Two lengthwise members join the front and rear plates of a small survey quadcopter. Design one of them; 100 are needed a year.

All positions run rearward from the middle of the front clamp.
- Split clamps with 25 mm bores, 26 mm long, grip it at 0 and 188 mm.
- In each clamp a 3 mm dowel stands up 3.5 mm into the member from below and locates it.
- Two M4 blind rivet nuts with 6 mm bodies, for sheet of 0.5 to 3 mm, enter from below at 56 and 76 mm. The landing leg hangs on them and pushes up with 108 N.
- A vertical 6 mm sleeve with a deck screw inside passes right through at 127 mm.
- Full thrust bends the member with up to 5.5 N·m.
- It works in salt air, and every gram shortens the flight.

A tube suits the round clamps and gives the most bending strength for its mass. I saw it from 25 × 1 mm 6061-T6 and anodise it against salt. The 1 mm wall lies within the rivet nuts' grip range.

The length is 214 mm, so the ends finish flush with the outer faces of the clamps and each clamp grips over its full 26 mm.

One jig drills all holes. The 3.1 mm dowel holes and 6 mm rivet-nut holes go through the lower wall only, which leaves the top whole. The 6.4 mm sleeve hole has to pierce both walls and makes the weakest section: its modulus falls from 435 to about 290 mm³. There 5.5 N·m gives 19 MPa, and even three times that at the hole's edge is far below the 276 MPa yield.

The part in OpenSCAD (millimetres):

```openscad
// Spine, along x from its front end, which lies 13 mm ahead of the middle of the front clamp; z is up.
//
// The Y constants count rearward from the aircraft's origin, 54 mm behind the middle of the front clamp.

$fn = 96;

PIN_D = 3;
TUBE_D = 25;
TUBE_WALL = 1;
CLAMP_Y = [-54, 134];
CLAMP_L = 26;
DOWEL_HOLE = PIN_D + 0.1;
SPINE_L = CLAMP_Y[1] - CLAMP_Y[0] + CLAMP_L;
POST_Y = 73;
SLEEVE_HOLE = 6.4;
LEG_Y = 12;
LEG_SCREW_PITCH = 20;
RIVET_HOLE = 6;
SIDES = [1, -1];
eps = 0.1;

module tube(d, wall, length) {
    rotate([90, 0, 90])
        linear_extrude(length)
            difference() {
                circle(d = d);
                circle(d = d - 2 * wall);
            }
}

SPINE_START = CLAMP_Y[0] - CLAMP_L / 2;
UNDER_SPINE = [
    for (y = CLAMP_Y) [y - SPINE_START, DOWEL_HOLE],
    for (j = SIDES) [LEG_Y + j * LEG_SCREW_PITCH / 2 - SPINE_START, RIVET_HOLE]
];

difference() {
    tube(TUBE_D, TUBE_WALL, SPINE_L);
    translate([POST_Y - SPINE_START, 0, 0])
        cylinder(d = SLEEVE_HOLE, h = TUBE_D + 2 * eps, center = true);
    for (hole = UNDER_SPINE)
        translate([hole[0], 0, -TUBE_D])
            cylinder(d = hole[1], h = TUBE_D);
}
```
